Liquid tank for a spraying drone, 2,000 a year. It holds 10 litres with room to slosh, and carries the battery on top.

Datum: the drone's upright middle axis, at the level of the leg brackets; x toward the filler.

- Brackets: M4 screws at (±70, ±150), 92 N of pull each. The legs stand at y = ±190 here and spread downward.
- Room: 129 mm above, 160 mm below. A folded spray rod hangs at (318, 104).
- Battery, 250 × 126 × 92 mm, slides out toward −x. Its tray takes M4 screws at (±50, ±42), and straps pass under it.
- Pump controller, screws 57 mm apart; flow meter, 54 mm apart.
- Filler cap: thread on 98 mm, pitch 4, with an 80 mm opening. Outlet cap, underneath on the axis: 38 mm, pitch 4, 24 mm opening.
- Crop chemicals, sun. No leak paths at fixings.

A large hollow piece at 2,000 a year suits rotational moulding, and HDPE stands the chemicals. Plain HDPE turns brittle in the sun, so the powder must be a UV-stabilised grade. The wall is 3 mm.

The battery has little height to spare, so it lies in a well 40 mm deep, open toward −x. Ten litres stand just under the well's floor, and the space above them in the sides and the neck is left for air. A 3 mm plinth lifts the tray, so the straps pass under it and spray runs off.

The mould parts along a crease round the widest line, and the walls lean away from it on both sides. Ledges cut in the flanks bring level faces to the leg brackets. A scoop stiffens each sloping side. The filler stands on a shoulder at the end, clear of the battery and the folded rod.

Twelve M4 inserts are set with heat in blind moulded pockets, so no screw pierces the wall. The necks' threads are moulded, and only the two openings are cut afterwards.

The model, in build123d:

```python
"""Tank. z = 0 is its flat bottom, 135 mm below the level of the leg brackets."""

import functools
import math
from build123d import *

UP = (Align.CENTER, Align.CENTER, Align.MIN)
DOWN = (Align.CENTER, Align.CENTER, Align.MAX)
SIDES = (-1, 1)
CORNERS = [(1, 1), (-1, 1), (-1, -1), (1, -1)]
DIE_DRAFT = 2
THREAD_FLANK = 30  # degrees, on the tank's threads
WHEELBASE = 1300
LEG_X = 70
LEG_LEAN = 22
SKID_Y = 316
FOAM_D = 28
SKID_Z = FOAM_D / 2
TAB_HOLE = 40
TANK_Z, TANK_H, TANK_WALL = 190, 184, 3
TANK_ROUND, TANK_EDGE, NECK_ROOT, NECK_CORNER = 10, 6, 3, 1.2  # radii
TANK_Y, TANK_CHINE, TANK_LEAN = 166, 110, 6  # its half width at the crease along each side, and the lean of its walls all round
SHOULDER_X, SHOULDER_R = 267, 67
TANK_PLAN = [(-163, 126, 30), (-98, TANK_Y, 40), (98, TANK_Y, 40), (163, 126, 30), (180, SHOULDER_R, 45)]  # x, y and radius of each corner at the crease; the last sweeps into the filler shoulder
SLOPE = (180, 86, 0, -46)  # the facet that carries the flow meter
SIDE_SLOPE = (90, TANK_Y, TANK_CHINE, -44)
SIDE_BEVEL = (90, 134, TANK_H, 42)
CHIN_BEVEL = (42, 132, 0, -44)
TANK_CHIN, SHOULDER_SLOPE = [(108, 0), (138, 28), (166, 35), (174, 56)], 33  # x and z from the bottom up to the shoulder's underside
LEDGE_Z, LEDGE_Y, LEDGE_X, LEDGE_SPLAY, LEDGE_LEAN = 134, 116, 74, 20, 6
WELL_X, WELL_Y, WELL_DEPTH, WELL_LEAN = 146, 84, 40, 6  # the battery lies in a well that is open toward -x
WELL_Z = TANK_H - WELL_DEPTH
PLINTH, PLINTH_LEAN = (132, 110, 3), 55  # it carries the tray, so that the straps pass under it and spray runs off
PANEL_TOP, PANEL_L, PANEL_W, PANEL_DEPTH, PANEL_TILT, PANEL_LEAN, PANEL_ROUND = 16, 122, 144, 26, 11, 54, 16  # a scoop stiffens each sloping side, from so far under the crease
NECK_D, NECK_H, NECK_BORE = 98, 37, 80  # under the cap
NECK_FOOT_D, NECK_STEP = 102.4, (15, 18)  # between these depths under its rim it widens to the thread's crest
NECK_PITCH, NECK_TURNS, NECK_TOP, NECK_RIDGE, NECK_PLAY = 4, 2, 5, 2, 0.6  # both necks; the play holds on the radius and between the flanks
OUTLET_D, OUTLET_H, OUTLET_BORE = 38, 18, 24
INSERT_PROUD = 1
INSERT_D = 7.5
POCKET_L, POCKET_ROUND, BOSS_WALL, BOSS_ROOT = 11.5, 2.5, 2.8, 2  # the wall builds up thinner on the pins
TRAY_BOLTS = [(sx * 50, sy * 42) for sx, sy in CORNERS]
PUMP_BOX_EARS = 57
PUMP_BOX_AT = (-12, -146)
METER_EARS = 54
METER_Y = -34
METER_UP = 50


def sin(angle):
    return math.sin(math.radians(angle))


def cos(angle):
    return math.cos(math.radians(angle))


def tan(angle):
    return math.tan(math.radians(angle))


def polar(radius, angle):
    return radius * cos(angle), radius * sin(angle)


def facet_plane(heading, reach, height, lean):
    """A facet's plane, with its normal outward and its x level."""
    return Plane((*polar(reach, heading), height), (-sin(heading), cos(heading), 0), (*polar(cos(lean), heading), sin(lean)))


def faceted(facets, bottom, top, inset, radius):
    """A convex body between two heights with its edges rounded, lying so far inside its facets."""
    with BuildPart() as body:
        with Locations((0, 0, bottom + radius)):
            Box(WHEELBASE, WHEELBASE, top - bottom - 2 * radius, align=UP)
        for facet in facets:
            split(bisect_by=facet_plane(*facet).offset(-radius), keep=Keep.BOTTOM)
        offset(amount=radius - inset, kind=Kind.ARC)
    return body.part


def leg_y(height):
    """How far a leg's axis stands from the middle, at a height over the floor."""
    return SKID_Y - (height - SKID_Z) * tan(LEG_LEAN)


def turned(profile):
    """A solid of revolution about z, from the corners (radius, z) of its half section."""
    with BuildPart() as body:
        with BuildSketch(Plane.XZ):
            Polygon(*profile, align=None)
        revolve(axis=Axis.Z)
    return body.part


def ridge(root, crest, land, pitch, start, turns, draft=DIE_DRAFT, flank=THREAD_FLANK):
    """A thread's ridge or groove, right-handed from a height on +x. It stands on the radius root, outside or inside."""
    sunk, lean = root + math.copysign(0.3, root - crest), land * tan(draft)
    base = land + 2 * abs(crest - sunk) * tan(flank)
    with BuildPart() as turn:
        with BuildLine() as path:
            Helix(pitch, pitch, root)
        with BuildSketch(Plane.XZ):
            Polygon((sunk, -base / 2), (crest + lean / 2, -land / 2), (crest - lean / 2, land / 2), (sunk, base / 2), align=None)
        sweep(path=path.line, is_frenet=True)
    return [Pos(0, 0, start + n * pitch) * turn.part for n in range(turns)]


NECK_LAND = (NECK_PITCH - NECK_PLAY) / 2 - (NECK_RIDGE - NECK_PLAY) * tan(THREAD_FLANK)
NECK_START = -NECK_TOP - NECK_TURNS * NECK_PITCH  # from the rim


def tank_underside(inset):
    """All that lies over the tank's bottom, its chin and its sloping sides, so far inside them."""
    far, (chin_x, chin_z) = SHOULDER_X + 2 * SHOULDER_R, TANK_CHIN[-1]
    with BuildPart() as room:
        with BuildSketch(Plane.XZ) as side:
            Polygon((-SLOPE[1], 0), *TANK_CHIN, (far, chin_z + (far - chin_x) * tan(SHOULDER_SLOPE)), (far, 2 * TANK_H), (2 * TANK_H * tan(SLOPE[3]) - SLOPE[1], 2 * TANK_H), align=None)
            fillet([side.vertices().sort_by_distance(hollow)[0] for hollow in TANK_CHIN[1::2]], 2 * TANK_ROUND)
            offset(amount=-inset)
        extrude(amount=2 * TANK_Y, both=True)
        for heading, *rest in (SIDE_SLOPE, CHIN_BEVEL):
            for s in SIDES:
                split(bisect_by=facet_plane(s * heading, *rest).offset(-inset), keep=Keep.BOTTOM)
    return room.part


@functools.cache
def tank_core():
    """The tank's hull less the radius of its edges: the plan drawn up with its lean, and trimmed to the underside and the top."""
    under = TANK_CHINE * tan(TANK_LEAN)
    with BuildPart() as core:
        with BuildSketch() as plan:
            half = [corner[:2] for corner in TANK_PLAN] + [(SHOULDER_X, SHOULDER_R)]
            Polygon(*[(x, -y) for x, y in half], *half[::-1], align=None)
            for x, y, radius in TANK_PLAN:
                fillet([plan.vertices().sort_by_distance((x, s * y))[0] for s in SIDES], radius)
            with Locations((SHOULDER_X, 0)):
                Circle(SHOULDER_R)
            offset(amount=under - TANK_ROUND / cos(TANK_LEAN))
        extrude(amount=TANK_H, taper=TANK_LEAN)
        add(tank_underside(TANK_ROUND), mode=Mode.INTERSECT)
        for s in SIDES:
            split(bisect_by=facet_plane(s * SIDE_BEVEL[0], *SIDE_BEVEL[1:]).offset(-TANK_ROUND), keep=Keep.BOTTOM)
        split(bisect_by=Plane.XY.offset(TANK_H - TANK_ROUND), keep=Keep.BOTTOM)
    return core.part


def ledge_recess(grown):
    """What is taken from the tank's side to leave the ledge that the leg clamps hold."""
    reach = LEDGE_X * cos(LEDGE_SPLAY) - LEDGE_Y * sin(LEDGE_SPLAY)
    with BuildPart() as recess:
        with Locations((0, LEDGE_Y, LEDGE_Z - grown)):
            Box(4 * LEDGE_X, 2 * LEDGE_X, TANK_H, align=UP)
        for heading, at in ((270, -LEDGE_Y), (-LEDGE_SPLAY, reach), (180 + LEDGE_SPLAY, reach)):
            split(bisect_by=facet_plane(heading, at, LEDGE_Z, -LEDGE_LEAN).offset(grown), keep=Keep.BOTTOM)
        fillet(recess.edges(), TANK_EDGE + grown)
    return recess.part


def side_panel(grown):
    """What is taken from a sloping side, in that facet's frame; it is deepest at its top."""
    walls = [(heading, reach, 0, -PANEL_LEAN) for heading, reach in ((90, -PANEL_TOP), (270, PANEL_TOP + PANEL_L), (0, PANEL_W / 2), (180, PANEL_W / 2))]
    return faceted(walls + [(270, PANEL_TOP, -PANEL_DEPTH, PANEL_TILT - 90)], -2 * PANEL_DEPTH, 3 * PANEL_ROUND, -grown, PANEL_ROUND)


def battery_well(grown):
    """What is taken from the tank's top."""
    walls = [(heading, reach, WELL_Z, -WELL_LEAN) for heading, reach in ((0, WELL_X), (90, WELL_Y), (270, WELL_Y))]
    top = WELL_Z + PLINTH[2]
    with BuildPart() as well:
        add(faceted(walls, WELL_Z, 2 * TANK_H, -grown, TANK_EDGE))
        add(faceted([(90 * n, PLINTH[n % 2] / 2, top, PLINTH_LEAN) for n in range(4)], top - 3 * TANK_EDGE, top, grown, TANK_EDGE), mode=Mode.SUBTRACT)
    return well.part


def insert_places():
    """Where the inserts stand in the wall, z outward: leg tabs, tray, pump controller, flow meter."""
    tab_y = leg_y(TANK_Z + LEDGE_Z + INSERT_PROUD) - TAB_HOLE
    slope = facet_plane(*SLOPE)
    return ([Pos(sx * LEG_X, sy * tab_y, LEDGE_Z) for sx, sy in CORNERS] + [Pos(x, y, WELL_Z + PLINTH[2]) for x, y in TRAY_BOLTS]
            + [Pos(PUMP_BOX_AT[0] + s * PUMP_BOX_EARS / 2, PUMP_BOX_AT[1], LEDGE_Z) for s in SIDES]
            + [slope.location * Pos(s * METER_EARS / 2 - METER_Y, METER_UP) for s in SIDES])


def insert_pocket(grown):
    """An insert's blind pocket, or with the wall that covers it, its boss."""
    with BuildPart() as pocket:
        Cylinder(INSERT_D / 2 + grown, POCKET_L + grown, align=DOWN)
        fillet(pocket.edges().filter_by(GeomType.CIRCLE).sort_by(Axis.Z)[0], POCKET_ROUND + grown)
    return pocket.part


@functools.cache
def tank_body(inset):
    """The tank's outside, or with an inset the room in it."""
    ledges, panels = [[recess, recess.mirror(Plane.XZ)] for recess in (ledge_recess(inset), facet_plane(*SIDE_SLOPE).location * side_panel(inset))]
    neck, foot, root, drop = NECK_D / 2 - inset, NECK_FOOT_D / 2 - inset, -NECK_H - TANK_ROUND, inset / 3
    with BuildPart() as body:
        add(tank_core())
        offset(amount=TANK_ROUND - inset, kind=Kind.ARC)
        for recesses, edge in ((ledges, TANK_EDGE), (battery_well(inset), TANK_EDGE), (panels, PANEL_ROUND)):
            add(recesses, mode=Mode.SUBTRACT)
            fillet(body.edges(Select.NEW), edge - inset)
        with Locations(*insert_places()):
            add(insert_pocket(min(inset, BOSS_WALL)), mode=Mode.SUBTRACT)
        if inset:
            fillet(body.edges(Select.NEW), BOSS_ROOT)
        with Locations((SHOULDER_X, 0, TANK_H + NECK_H)):
            add(turned([(0, root), (foot, root), (foot, -NECK_STEP[1] - drop), (neck, -NECK_STEP[0] - drop), (neck, -inset), (0, -inset)]))
        fillet(body.edges(Select.NEW), NECK_ROOT + inset)
        with Locations((0, 0, TANK_ROUND)):
            Cylinder(OUTLET_D / 2 - inset, OUTLET_H + TANK_ROUND - inset, align=DOWN)
        fillet(body.edges(Select.NEW), NECK_ROOT + inset)
        if inset:
            rims = body.edges().filter_by(GeomType.CIRCLE).group_by(Axis.Z)
            fillet(rims[0] + rims[-1], NECK_CORNER)
        else:
            for rim, d in ((Pos(SHOULDER_X, 0, TANK_H + NECK_H), NECK_D), (Pos(0, 0, -OUTLET_H) * Rot(180, 0, 0), OUTLET_D)):
                for turn in ridge(d / 2, d / 2 + NECK_RIDGE, NECK_LAND, NECK_PITCH, NECK_START, NECK_TURNS):
                    add(rim * turn)
    return body.part


with BuildPart() as tank:
    add(tank_body(0))
    add(tank_body(TANK_WALL), mode=Mode.SUBTRACT)
    with Locations((SHOULDER_X, 0, TANK_H + NECK_H)):
        Cylinder(NECK_BORE / 2, 2 * TANK_WALL, align=DOWN, mode=Mode.SUBTRACT)
    with Locations((0, 0, -OUTLET_H)):
        Cylinder(OUTLET_BORE / 2, 2 * TANK_WALL, align=UP, mode=Mode.SUBTRACT)

result = tank.part
```
